Between a servo's output shaft and the limb that it turns sits this disc, which passes up to 1.5 N m; a robot has six, so 3,000 are needed a year. Measured back from the face that carries the limb, the shaft ends at 1.8 mm and the servo's boss begins at 5 mm, and the shaft has a 25-tooth spline of 5.9 mm over the tips and 5.4 mm at the root, with an M3 thread in its end. The limb is a 2 mm cheek with an 8 mm eye and four M3 clearance holes on a 14 mm circle, which slides on sideways before a centre screw with a 7 mm head goes in through the eye, and at some joints a fixed bracket stands 3.45 mm behind the face, outside a radius of 9.5 mm.

Round, splined and threaded, the part is turned from 6061-T6 bar, drilled and tapped in a jig, then broached.

The plate is 20 mm across and 3 mm thick, which gives the four M3 screws one diameter of thread. Each carries 1500 / (4 x 7) = 54 N.

A 9 mm hub runs to 4.8 mm behind the face, 0.2 mm short of the boss, so the spline is 3 mm deep. At its floor a groove 6.4 mm across and 0.8 mm wide lets the broach finish and its chips break off. About 1.9 mm of full teeth remain, and they bear 1500 / 2.84 = 530 N on 25 x 0.23 x 1.9 = 11 mm², or about 50 MPa.

A 7.6 mm recess seats the centre screw's head on a 1.2 mm floor. The front rim has a 0.5 mm chamfer to lead the cheek on. A 1 mm bevel on the back widens the gap to the fixed bracket.

The model, in build123d:

```python
"""Driven disc."""

import math
from build123d import *

SCREW_CIRCLE = 14
M3 = 3
M3_CLEAR = 3.2
SPLINE_TEETH, SPLINE_D, SPLINE_ROOT, SPLINE_L = 25, 5.9, 5.4, 3  # 25T servo spline
DISC_D, HUB_D = 20, 9
DISC_T = 3
RECESS_D, RECESS_DEPTH = 7.6, 0.6
DISC_FLOOR = 1.2
DISC_EDGE, DISC_LEAD_IN = 0.3, 0.5  # at the bore, and where the limb's cheek slides on
DISC_BEVEL = 1  # the back of the rim stays 0.67 clear of the fixed bracket
DRIVEN_L = RECESS_DEPTH + DISC_FLOOR + SPLINE_L
CHIP_D, CHIP_W = 6.4, 0.8  # groove at the floor of the spline, where the broach ends and its chips break off
SPLINE_PLAY = 0.04
UP = (Align.CENTER, Align.CENTER, Align.MIN)
DOWN = (Align.CENTER, Align.CENTER, Align.MAX)
CROSS = [(SCREW_CIRCLE / 2, 0), (0, SCREW_CIRCLE / 2), (-SCREW_CIRCLE / 2, 0), (0, -SCREW_CIRCLE / 2)]


def spline_outline(play=0.0):
    step = 2 * math.pi / SPLINE_TEETH
    corners = [(0.1, SPLINE_D), (0.4, SPLINE_ROOT), (0.6, SPLINE_ROOT), (0.9, SPLINE_D)]
    return [((d + play) / 2 * math.cos((n + f) * step), (d + play) / 2 * math.sin((n + f) * step)) for n in range(SPLINE_TEETH) for f, d in corners]


def disc_blank(length, recess):
    """Plate, hub, recess for the centre screw and four M3 threads."""
    with BuildPart() as disc:
        Cylinder(DISC_D / 2, DISC_T, align=DOWN)
        chamfer(disc.edges().group_by(Axis.Z)[-1], DISC_LEAD_IN)
        chamfer(disc.edges().group_by(Axis.Z)[0], DISC_BEVEL)
        Cylinder(HUB_D / 2, length, align=DOWN)
        Hole(RECESS_D / 2, recess)
        with Locations(*CROSS):
            Hole(M3 / 2)
    return disc.part


with BuildPart() as disc:
    add(disc_blank(DRIVEN_L, RECESS_DEPTH))
    Hole(M3_CLEAR / 2)
    with BuildSketch(Plane.XY.offset(-DRIVEN_L)):
        Polygon(*spline_outline(SPLINE_PLAY), align=None)
    extrude(amount=SPLINE_L, mode=Mode.SUBTRACT)
    with Locations((0, 0, SPLINE_L - DRIVEN_L)):
        Cylinder(CHIP_D / 2, CHIP_W, align=DOWN, mode=Mode.SUBTRACT)
    with Locations((0, 0, -DRIVEN_L)):
        Cone(SPLINE_ROOT / 2 + DISC_EDGE, SPLINE_ROOT / 2 - DISC_EDGE, 2 * DISC_EDGE, align=UP, mode=Mode.SUBTRACT)

result = disc.part
```
